This piece joins a scanning lens to the block that holds the scanning mirrors.

Datum: the optical axis, at the block's flat underside.

- Block: 64 wide, reaching 32 ahead of the axis and 24 behind it, with a round register of diameter 44, 2.3 deep, on the axis. Four M3 threads on a 55 circle, at 45 degrees to its sides.
- Round the block: a post lies against one side and reaches 5 below the datum (2 to 8, as the block is set up or down by 3 along it for focus), and a beam bender lies against the front and reaches 3 below it. Behind the block sits a scanner's clamp, 8 thick, with its underside 0.5 above the datum.
- Lens: 0.13 kg, thread M39 x 1, 5 long, ending at a shoulder of diameter 48. The barrel below is 24 long and is screwed in by hand, so fingers need to get round it.
- The lens's upper end must not stand above the datum.
- The axes must agree within 0.1 mm, also after the lens has been changed.
- No light or dust may pass between lens and block, and stray ultraviolet must not be reflected.
- 150 a year.

Centring decides the process. Spigot, rim and thread are turned in one chucking from 6061 bar, so the lens takes its axis directly from the register.

The spigot is 43.94 mm in diameter and 2 mm high. It enters the register with 0.06 mm play, and ends 0.3 mm short of its bottom, so the flat rim does the seating and closes the joint. The rim is 5 mm thick: the lens's thread then ends level with the block's underside, and the whole barrel hangs free for the hand. Only with the block set above the middle of its focus travel does the post reach past the rim, by 3 mm at most; it is 8 mm from the barrel there, and leaves the lower 21 mm clear.

The outside is 63 mm, just inside the block's width, which leaves 0.5 mm to the post and to the beam bender. Behind the block the rim stands out by 7.5 mm, and passes 0.5 mm under the scanner's clamp. Four screws go up through 3.4 mm holes. On the 55 mm circle their heads clear the lens barrel by 0.75 mm and still lie within the rim. Black anodising keeps stray light down.

The model, in CadQuery:

```python
"""Lens ring. The lens screws up against its underside, and stands free for the hand.
Origin: on the optical axis, 21 below the block's underside; z points up."""

import math
import cadquery as cq

CLEAR = {1.6: 2, 2: 2.4, 3: 3.4, 4: 4.5, 5: 5.5, 5.5: 6}
LENS_SEAT = 16
LENS_THREAD = 39
LENS_THREAD_L = 5
RING_D, RING_SPIGOT, RING_SPIGOT_H, RING_CIRCLE, PILOT_PLAY = 63, 44, 2, 55, 0.06
RING_PITCH = RING_CIRCLE / math.sqrt(2)

ring = (
    cq.Workplane("XY", origin=(0, 0, LENS_SEAT))
    .circle(RING_D / 2)
    .extrude(LENS_THREAD_L)
    .faces(">Z")
    .workplane()
    .circle((RING_SPIGOT - PILOT_PLAY) / 2)
    .extrude(RING_SPIGOT_H)
    .faces(">Z")
    .edges()
    .chamfer(0.4)
    .faces(">Z")
    .workplane()
    .hole(LENS_THREAD)  # M39 x 1
    .rarray(RING_PITCH, RING_PITCH, 2, 2)
    .hole(CLEAR[3])
)

result = ring
```
